A foot clamp on a therapy pedal is held shut by a sprung pawl. Please design the lever that a helper presses to free it.

- The pawl's shaft ends in a 7 mm square, 2.84 long, behind a shoulder. An M4 screw with a 9 mm washer goes into its end and must clamp the lever against the shoulder.
- At rest the lever points 4° off the square's sides. It swings 15° to release.
- A red vinyl cap for 3 mm flat bar, 24 x 14, goes on the free end, its middle 45 from the shaft.
- The pedal's steel bracket lies 0.7 behind the lever. It is cut away round the cap, which is 6 thick and stands 1.5 behind the plate; the cap meets the edge of this cut-out at the end of the swing.

Allow for a 50 N push at the cap, in the plane of the swing. It is wiped with disinfectant between users. 1,600 a year, two per trainer.

The cap wants 3 mm flat bar and the bracket is close behind, so the lever stays a flat plate with no bends. Laser-cut 304 needs no coating, which disinfectant and handling would wear off at the edges.

At 3.04 mm it stands 0.2 mm proud of the 2.84 mm square, so the washer presses on the lever and not on the shaft's end. The square hole is 7.15 mm, a sliding fit, and is cut 4° askew to set the resting angle.

The outline tapers from radius 8 round the hole to radius 4 at the tip, 49 mm away. That leaves over 4 mm of metal beside the flats of the square and lets the cap slide on. A push of 50 N × 45 mm gives about 20 MPa across the hole, so strength sets nothing here.

CAD program (CadQuery, mm):

```python
"""Clamp lever."""

import math
import cadquery as cq

T3 = 3.04
PAWL_SQUARE = 7
LEVER_L = 49
LEVER_R = 8
LEVER_END_R = 4
LEVER_DIP = 4


def polar(r, angle, about=(0, 0)):
    return about[0] + r * math.cos(math.radians(angle)), about[1] + r * math.sin(math.radians(angle))


def make_clamp_lever():
    tangent = math.degrees(math.acos((LEVER_R - LEVER_END_R) / LEVER_L))
    end = (LEVER_L, 0)
    lever = (
        cq.Workplane("XY")
        .moveTo(*polar(LEVER_R, tangent))
        .threePointArc((-LEVER_R, 0), polar(LEVER_R, -tangent))
        .lineTo(*polar(LEVER_END_R, -tangent, end))
        .threePointArc((LEVER_L + LEVER_END_R, 0), polar(LEVER_END_R, tangent, end))
        .close()
        .extrude(T3)
    )
    square = (
        cq.Workplane("XY")
        .transformed(rotate=(0, 0, LEVER_DIP))
        .rect(PAWL_SQUARE + 0.15, PAWL_SQUARE + 0.15)
        .extrude(T3)
    )
    return lever.cut(square)


result = make_clamp_lever()
```
